The video antenna of a small quadcopter needs a mount at the tail, between two decks that are 13 mm apart. Two round posts, 5 mm across, join the decks there and carry their clamping force.

Datum: midway between the posts, on the lower deck, x forward. The posts stand at y ±14. The antenna screws on an SMA bulkhead socket that points straight back, its axis at z 4.5. The socket has a 6.35 mm thread 12 mm long and a six-sided flange, 8 mm across flats and 2 mm thick, on the inside. Outside come a 1.6 mm nut and the antenna, which needs 5 mm of thread and stands 24 mm beyond the nut.

Pilots fit the antenna by hand, so the socket must not turn. Crashes knock its tip sideways with some 20 N. Build 400 a year. No extra screws, please.

No extra screws means that the posts and decks must hold the piece. Two eyes with 5.3 mm holes slide down the posts before the roof goes on. The piece is 12.8 mm high, so the decks clamp the posts and not the plastic.

Between the eyes runs a bar 8 mm deep. Its rear wall at the socket is 5 mm thick, which leaves 12 - 5 - 1.6 = 5.4 mm of thread for the antenna. The socket's hole is 6.5 mm. In front of the wall a pocket 9.5 mm wide takes the flange. Its flat top lies 0.3 mm above the flange's upper flat and keeps it from turning.

A 20 N side knock acts about 30 mm behind the posts. Spread over their 28 mm spacing it loads each eye with 21 N fore and aft. How the eyes stand repeated knocks is to be tested.

It is printed in PETG on its flat top, and the socket's hole is drilled to size.

The model, in FreeCAD:

```python
"""Tail holder. Slides down the tail standoffs, is shut in by the decks, and carries the video antenna's socket"""

import math
import FreeCAD as App
import Part
from FreeCAD import Vector

PRINT_PLAY = 0.3
BOTTOM_T = 3
ARM_T = 5
SPACER_T = 4
BOTTOM_Z = 5.5
DECK_Z = BOTTOM_Z + BOTTOM_T
DECK_H = ARM_T + 2 * SPACER_T
TAIL_X, TAIL_Y = -72.3, 14
STANDOFF_D = 5
ANTENNA_X, ANTENNA_Z, TAIL_BAR_T, TAIL_WALL, TAIL_CLIP_Z = -76.5, 13, 8, 5, 2.6
SMA_FLATS = 8
SMA_HOLE = 6.5
TAIL_HOLDER_H = DECK_H - 0.2

rear, axis_z = ANTENNA_X - TAIL_X, ANTENNA_Z - DECK_Z
front = rear + TAIL_BAR_T
front_y = TAIL_Y - math.sqrt(rear**2 - front**2)  # where the bar's front runs into the round ends

a = Vector(front, -front_y, TAIL_CLIP_Z)
b = Vector(front, front_y, TAIL_CLIP_Z)
c = Vector(rear, TAIL_Y, TAIL_CLIP_Z)
d = Vector(rear, -TAIL_Y, TAIL_CLIP_Z)
outline = Part.Wire([
    Part.LineSegment(a, b).toShape(),
    Part.Arc(b, Vector(0, TAIL_Y - rear, TAIL_CLIP_Z), c).toShape(),
    Part.LineSegment(c, d).toShape(),
    Part.Arc(d, Vector(0, rear - TAIL_Y, TAIL_CLIP_Z), a).toShape(),
])
holder = Part.Face(outline).extrude(Vector(0, 0, TAIL_HOLDER_H - TAIL_CLIP_Z))
clip = Part.makeBox(TAIL_BAR_T, TAIL_Y, TAIL_CLIP_Z, Vector(rear, -TAIL_Y / 2, 0))
holder = holder.fuse(clip).removeSplitter()

# a pocket keeps the socket's flange from turning
pocket_w = SMA_FLATS / math.cos(math.radians(30)) + PRINT_PLAY
pocket_h = axis_z + SMA_FLATS / 2 + PRINT_PLAY
holder = holder.cut(Part.makeBox(TAIL_BAR_T, pocket_w, pocket_h, Vector(rear + TAIL_WALL, -pocket_w / 2, 0)))

for y in (-TAIL_Y, TAIL_Y):
    holder = holder.cut(Part.makeCylinder((STANDOFF_D + PRINT_PLAY) / 2, TAIL_HOLDER_H + 2, Vector(0, y, -1)))
holder = holder.cut(Part.makeCylinder(SMA_HOLE / 2, TAIL_BAR_T + 2, Vector(rear - 1, 0, axis_z), Vector(1, 0, 0)))

result = holder.removeSplitter()
Part.show(result)
```
